Twelve cables (three Ø17, one Ø12, two Ø10, six Ø8) rise through the hollow reducer under a robot's turret and twist by 180° each way. A fixed tube must keep them off the turning parts and the grease off them. Heights are from the reducer's mounting face on the base.
- Fixed reducer part: bore Ø106.04 from −6 to 47.9, ending in a flat face.
- Turning input above it: bore Ø112.04 from 48 to 138, up to 720 rpm.
- Turret: a lip seal for a Ø110 shaft, from 170 to 182. Its roof ends at 192, with a Ø114 hole.
- Clear way for the cables: at least 90 mm.
- 150 a year.

Seal and input between them settle the outside: Ø110 fits the seal and clears the turning bore by 1 mm all round. Below 47.9 mm the tube steps down to a Ø106 spigot, which is bonded into the fixed bore. The step rests on that bore's end face and sets the height.

The Ø100 bore leaves a 5 mm wall, and 3 mm at the spigot. The cables fill about a sixth of it, so they have room to twist. The tube ends at 200 mm, 8 mm above the roof, so the cables lean on a still, chamfered edge and not on the turning casting.

The turret's seal comes down over that end lip first. A 1 mm chamfer outside would narrow it only to Ø108, about the lip's own size when free, so the lip could fold back and let grease through. The outside therefore has a lead-in at 20° from Ø110 to Ø104.5, with its edges rounded to 1 mm. It takes the top 7.6 mm, starts 10 mm above the seal, and leaves 2.25 mm of wall at the tip, before the bore's chamfer.

It is turned from C45 tube, because a lip seal wears a groove in soft steel and C45 can be induction hardened. The band under the seal is hardened and ground. The rest is zinc plated, except the fits.

The model, in build123d:

```python
"""Cable tube 1."""

import math
from collections import namedtuple
from functools import cache
from build123d import *

ELBOW_RISE = 300
STOCK = 3
DRAFT = 1.3
SLIP = 0.04
PITCHES = {3: 0.5, 4: 0.7, 5: 0.8, 6: 1, 8: 1.25, 10: 1.5, 12: 1.75, 16: 2, 20: 2.5}
DRUM_FACE = -195
DRUM_REAR = -90
ROOT_R = 218
TILT_R = 116
X = Vector(1, 0, 0)
Y = Vector(0, 1, 0)
Z = Vector(0, 0, 1)
TUBE_D, TUBE_SPIGOT, TUBE_BOLTS = {1: 110, 4: 70}, 106, (5, 4, 43)  # tubes that line the hollow reducers; that of axis 1 has a spigot, that of axis 4 a flange
Bolts = namedtuple("Bolts", "size count r angles", defaults=[()])
Reducer = namedtuple("Reducer", "r length pilot bore case drive outer inner ratio kg")
GROUPED = tuple(turn + a for turn in (0, 180) for a in (12, 63, 81, 99, 117, 168))  # angles of the carrier's screws in axis 4's reducer, in four groups
OPEN_RING = tuple(15 * k - 127.5 for k in range(18))  # angles of the case's screws in axis 5's reducer, a ring with a gap
REDUCERS = {
    1: Reducer(205, 128, 240, TUBE_SPIGOT + SLIP, [(258, 6, 113), (220, 113, 123)], (95, 48, 132), Bolts(16, 20, 240), Bolts(16, 16, 170), 54, (68, 100, 12)),
    2: Reducer(150, 162, 180, 0, [(168, 15, 75), (197.5, 75, 144), (160, 144, 162)], (26, 90, 213), Bolts(12, 32, 187), Bolts(16, 20, 126), 252, (34, 82, 2)),
    4: Reducer(165, 110, 224, TUBE_D[4] + 1, [(ROOT_R, 7, 85), (178, 85, 95), (170, 95, 116)], (62, -60, 116), Bolts(12, 16, 200), Bolts(16, 12, 140, GROUPED), 55, (32, 52, 5)),
    5: Reducer(104, 103, 80, 0, [(131, 4, 106)], (36, 62, 110), Bolts(10, 18, 120, OPEN_RING), Bolts(12, 16, 75), 96, (15.5, 23, 1.2)),
    6: Reducer(76, 82, 50, 0, [(TILT_R - 1, -9, 15), (TILT_R - 6, 15, 23), (95, 23, 82)], (36, 50, 91), Bolts(8, 20, 103.5), Bolts(12, 12, 51), 31, (9, 10, 1)),
}


def unit(angle):
    return Vector(math.cos(math.radians(angle)), math.sin(math.radians(angle)))


def on(at, up):
    """The plane at a point whose z is up."""
    return Plane(at, x_dir=Y if abs(up.X) > 0.5 else X, z_dir=up)


def across(axis, level):
    """The sketch plane across an axis: (y, z) across X, (x, z) across Y, (x, y) across Z."""
    return {"X": Plane.YZ.offset(level), "Y": Plane.XZ.offset(-level), "Z": Plane.XY.offset(level)}[axis]


def ring(at, up, bolts, skip=()):
    """Points at the ring's angles, or evenly spaced with the first half a pitch from the plane's x."""
    angles = bolts.angles or [(k + 0.5) * 360 / bolts.count for k in range(bolts.count)]
    return [on(at, up).from_local_coords(unit(a) * bolts.r) for k, a in enumerate(angles) if k not in skip]


def corners(points):
    """A polygon's corners (x, y, radius) as the circles that round them; a hollow corner's radius is negative."""
    if sum(a[0] * b[1] - b[0] * a[1] for a, b in zip(points, points[1:] + points[:1])) < 0:
        points = points[::-1]
    circles = []
    for before, here, after in zip(points[-1:] + points[:-1], points, points[1:] + points[:1]):
        p = Vector(here[:2])
        come, go = (p - Vector(before[:2])).normalized(), (Vector(after[:2]) - p).normalized()
        r = math.copysign(here[2], come.cross(go).Z)
        centre = p + Z.cross(come + go) * (r / (1 + come.dot(go)))
        circles.append((centre.X, centre.Y, r))
    return circles


def oblong(x0, x1, y0, y1, r):
    return corners([(x0, y0, r), (x1, y0, r), (x1, y1, r), (x0, y1, r)])


def belt(circles, inset=0):
    """The outline that runs anticlockwise round circles (x, y, radius), moved in by inset."""
    wheels = [(Vector(x, y), r - inset) for x, y, r in circles]
    if len(wheels) == 1:
        return Wire.make_circle(wheels[0][1], Plane(wheels[0][0]))
    pairs = list(zip(wheels, wheels[1:] + wheels[:1]))
    normals = [math.degrees(math.atan2((b - a).Y, (b - a).X) + math.asin((r - s) / (b - a).length)) - 90 for (a, r), (b, s) in pairs]
    edges = []
    for ((a, r), (b, s)), come, go in zip(pairs, normals[-1:] + normals[:-1], normals):
        turn = (go - come) % 360 if r > 0 else -((come - go) % 360)
        edges.append(Edge.make_three_point_arc(a + unit(come) * r, a + unit(come + turn / 2) * r, a + unit(go) * r))
        edges.append(Edge.make_line(a + unit(go) * r, b + unit(go) * s))
    return Wire(edges)


def slab(circles, axis, root, tip, edge=0, draft=DRAFT, inset=0, both=False):
    """An outline drawn along an axis. It has its size at the tip, whose edge is rounded, and widens by the draft toward the root."""
    grow = abs(tip - root) * math.tan(math.radians(draft))
    ends = [across(axis, root) * belt(circles, inset - grow), across(axis, tip) * belt(circles, inset)]
    solid = Solid.make_loft(ends, ruled=True) if draft else Solid.extrude(Face(ends[0]), ends[1].center() - ends[0].center())
    rims = [e for e in solid.edges() for v in ([root, tip] if both else [tip]) if all(abs((e @ t).dot({"X": X, "Y": Y, "Z": Z}[axis]) - v) < 1e-4 for t in (0, 0.5, 1))]
    return solid.fillet(edge, rims) if edge else solid


def prism(circles, axis, start, end, edge=0, inset=0):
    return slab(circles, axis, start, end, edge, 0, inset, both=True)


def spun(profile, at=(0, 0, 0), up=Z):
    """A solid of revolution from corners (radius, height) or (radius, height, fillet)."""
    face = Face(Wire.make_polygon([(p[0], 0, p[1]) for p in profile]))
    for r, z, fillet_r in (p for p in profile if len(p) > 2):
        face = face.fillet_2d(fillet_r, [face.vertices().sort_by_distance((r, 0, z))[0]])
    return on(at, up) * Solid.revolve(face, 360, Axis.Z)


def annulus(bore, outer, z0, z1):
    return [(bore / 2, z0), (outer / 2, z0), (outer / 2, z1), (bore / 2, z1)]


Seat = namedtuple("Seat", "at up d depth lead honed", defaults=[1, False])  # a bore with a flat floor and a lead-in
Facing = namedtuple("Facing", "at up d inner", defaults=[0])  # a round face, cleared of its stock
Flat = namedtuple("Flat", "at up length width")  # an oblong face, cleared of its stock
Notches = namedtuple("Notches", "at up bolts width depth length", defaults=[30])  # slots from a ring of holes out through the rim
Groove = namedtuple("Groove", "at up d width depth")  # in a face, for an O-ring or a winding
Neck = namedtuple("Neck", "z d width depth")  # a groove round a pin of that diameter, for a set screw's tip
Holes = namedtuple("Holes", "spots up d depth kind thread pitch lead", defaults=["drill", 0, 0, 0])


def tapped(spots, up, size, thread, depth=None, pitch=None):
    pitch = pitch or PITCHES[size]
    return Holes(spots, up, size, depth or thread + 3 * pitch, "tap", thread, pitch)


def tap_drill(holes):
    return math.ceil(round((holes.d - holes.pitch) * 10, 3) - 0.5) / 10


def chips(cut):
    """What a machined feature takes away."""
    if isinstance(cut, Facing):
        return [spun([(cut.inner / 2, 0), (cut.d / 2, 0), (cut.d / 2, 2 * STOCK), (cut.inner / 2, 2 * STOCK)], cut.at, cut.up)]
    if isinstance(cut, Flat):
        return [on(cut.at, cut.up) * prism(oblong(-cut.length / 2, cut.length / 2, -cut.width / 2, cut.width / 2, 10), "Z", 0, 2 * STOCK)]
    if isinstance(cut, Seat):
        r = cut.d / 2
        mouth = [(r, -cut.lead), (r + cut.lead, 0)] if cut.lead else [(r, 0)]
        return [spun([(0, -cut.depth), (r, -cut.depth), *mouth, (0, 0)], cut.at, cut.up)]
    if isinstance(cut, Groove):
        return [spun(annulus(cut.d - cut.width, cut.d + cut.width, -cut.depth, 0), cut.at, cut.up)]
    if isinstance(cut, Neck):
        return [spun(annulus(cut.d - 2 * cut.depth, cut.d + 2, cut.z - cut.width / 2, cut.z + cut.width / 2))]
    if isinstance(cut, Notches):
        slot = prism([(cut.bolts.r, 0, cut.width / 2), (cut.bolts.r + cut.length, 0, cut.width / 2)], "Z", -cut.depth, STOCK)
        return [on(cut.at, cut.up) * Rot(0, 0, (k + 0.5) * 360 / cut.bolts.count) * slot for k in range(cut.bolts.count)]
    r = cut.d / 2
    core = tap_drill(cut) / 2 if cut.kind == "tap" else r
    point = 0 if cut.kind == "flat" else core * math.tan(math.radians(31))
    step = [(core, -cut.thread), (r, -cut.thread)] if cut.kind == "tap" else []
    mouth = [(r, -cut.lead), (r + cut.lead + STOCK, STOCK)] if cut.lead else [(r, STOCK)]
    hole = spun([(0, -cut.depth - point), (core, -cut.depth), *step, *mouth, (0, STOCK)])
    return [on(spot, cut.up) * hole for spot in cut.spots]


def machine(cuts):
    """Takes the features off the piece that is being built."""
    for cut in cuts:
        add(chips(cut), mode=Mode.SUBTRACT, clean=False)


TUBE_WALL, TUBE_FLANGE, TUBE_FLANGE_T = 10, 100, 8  # for axis 4's tube only: the wall that it is screwed to, and its flange's diameter and thickness
TUBE_SEAT = Vector(DRUM_REAR - TUBE_WALL, 0, ELBOW_RISE)
Turned = namedtuple("Turned", "outside inside chamfer lead", defaults=[(), 0.8, ()])  # lead: corners (radius, z, fillet) that replace the outside's top chamfer


def contour(steps, chamfer, way):
    """Steps as corners (radius, z) with the standing edges chamfered; way is 1 outside and -1 inside."""
    points = []
    for k, (d, z0, z1) in enumerate(steps):
        for z, other, into in ((z0, k - 1, 1), (z1, k + 1, -1)):
            stands = not 0 <= other < len(steps) or way * (d - steps[other][0]) > 3 * chamfer
            corner = [(d / 2 - way * chamfer, z), (d / 2, z + into * chamfer)] if stands and d and chamfer else [(d / 2, z)]
            points += corner[::into]
    return points


def turned(piece):
    ends = piece.outside[0][1], piece.outside[-1][2]
    inside = contour(piece.inside, piece.chamfer, -1) if piece.inside else [(0, z) for z in ends]
    outside = contour(piece.outside, piece.chamfer, 1)
    if piece.lead:
        outside[-2:] = piece.lead
    return spun(outside + inside[::-1])


def lathed(piece, cuts=()):
    with BuildPart() as part:
        add(turned(piece))
        machine(cuts)
    return part.part


TUBE_SHOULDER, TUBE_FOOT = REDUCERS[1].drive[1] - 0.1, DRUM_FACE - TUBE_SEAT.X
LEAD_TIP, LEAD_ANGLE, LEAD_ROUND = 104.5, 20, 1  # the lead-in of axis 1's tube, over which the turret's seal slides lip first
SEAL_LEAD = [(TUBE_D[1] / 2, 200 - (TUBE_D[1] - LEAD_TIP) / 2 / math.tan(math.radians(LEAD_ANGLE)), LEAD_ROUND), (LEAD_TIP / 2, 200, LEAD_ROUND)]
CABLE_TUBES = {1: Turned([(TUBE_SPIGOT, -6, TUBE_SHOULDER), (TUBE_D[1], TUBE_SHOULDER, 200)], [(100, -6, 200)], 1, SEAL_LEAD),
               4: Turned([(TUBE_FLANGE - SLIP, TUBE_FOOT, TUBE_FOOT + TUBE_FLANGE_T), (TUBE_D[4] - SLIP, TUBE_FOOT + TUBE_FLANGE_T, 156)], [(62, TUBE_FOOT, 156)], 1)}
TUBE_CUTS = {1: [], 4: [tapped(ring(Z * TUBE_FOOT, -Z, Bolts(*TUBE_BOLTS)), -Z, TUBE_BOLTS[0], TUBE_FLANGE_T + 2)]}


@cache
def make_cable_tube(axis):
    return lathed(CABLE_TUBES[axis], TUBE_CUTS[axis])


result = make_cable_tube(1)
```
